A motorised microphone mount stands on an ordinary microphone stand, and this piece joins the two. Below, it takes the stand's male thread, 15.875 mm across at 0.941 mm pitch, whose own lock ring must be able to jam against it at any heading. Above, it bears on the underside of a 20 mm wide rail, flat to 8.5 mm either side of its centreline, with a central slot 6.25 mm deep that takes M5 nuts anywhere along it. An electronics box leaves 56 mm along the rail from the stand's axis. The payload of 22 N can stand 126 mm along the rail and 84 mm across it from that axis. We need 500 a year.

Across the rail the payload makes 22 x 84 = 1,850 N mm, and the rail's flat gives only 8.5 mm of lever. Two screws therefore share 218 N, which M5 carries easily.

I mill the piece from 6061-T6, 48 x 22 x 12 mm, with the long side along the rail. At 500 a year, milling needs no tooling of its own.

- **Thread:** it runs right through. A 17.2 mm lead-in takes 0.7 mm of the height, which leaves about 12 full turns. The face round it is flat for the lock ring.
- **Screws:** they stand 16 mm either side of the thread. Their 11.11 mm counterbores leave 2.5 mm of metal to the thread and 2.4 mm to the ends.
- **Seats:** 6.5 mm from the rail. An M5 x 12 screw then reaches 5.5 mm into the slot and stops short of its floor, with its head sunk below the lock ring's face.

It is finished in black anodising.

The model, in build123d:

```python
"""Stand socket. It screws onto a microphone stand's 5/8 inch - 27 thread, and the stand's lock ring jams against its face at any heading; z = 0 lies against the rail."""

from build123d import *

M5_CLEAR = 5.5
MIC_THREAD = 15.875
SOCKET_LENGTH, SOCKET_WIDTH, SOCKET_HEIGHT, SOCKET_CORNER = 48, 22, 12, 6
SOCKET_MOUTH = 17.2  # the thread's lead-in
SOCKET_SCREW_Y, SOCKET_SEAT, SOCKET_COUNTERBORE = 16, 6.5, 11.11

with BuildPart() as socket:
    with BuildSketch():
        RectangleRounded(SOCKET_LENGTH, SOCKET_WIDTH, SOCKET_CORNER)
    extrude(amount=SOCKET_HEIGHT)
    with Locations((0, 0, SOCKET_HEIGHT)):
        CounterSinkHole(MIC_THREAD / 2, SOCKET_MOUTH / 2, counter_sink_angle=90)
    with Locations((0, 0, SOCKET_HEIGHT)), GridLocations(2 * SOCKET_SCREW_Y, 0, 2, 1):
        CounterBoreHole(M5_CLEAR / 2, SOCKET_COUNTERBORE / 2, SOCKET_HEIGHT - SOCKET_SEAT)

result = socket.part
```
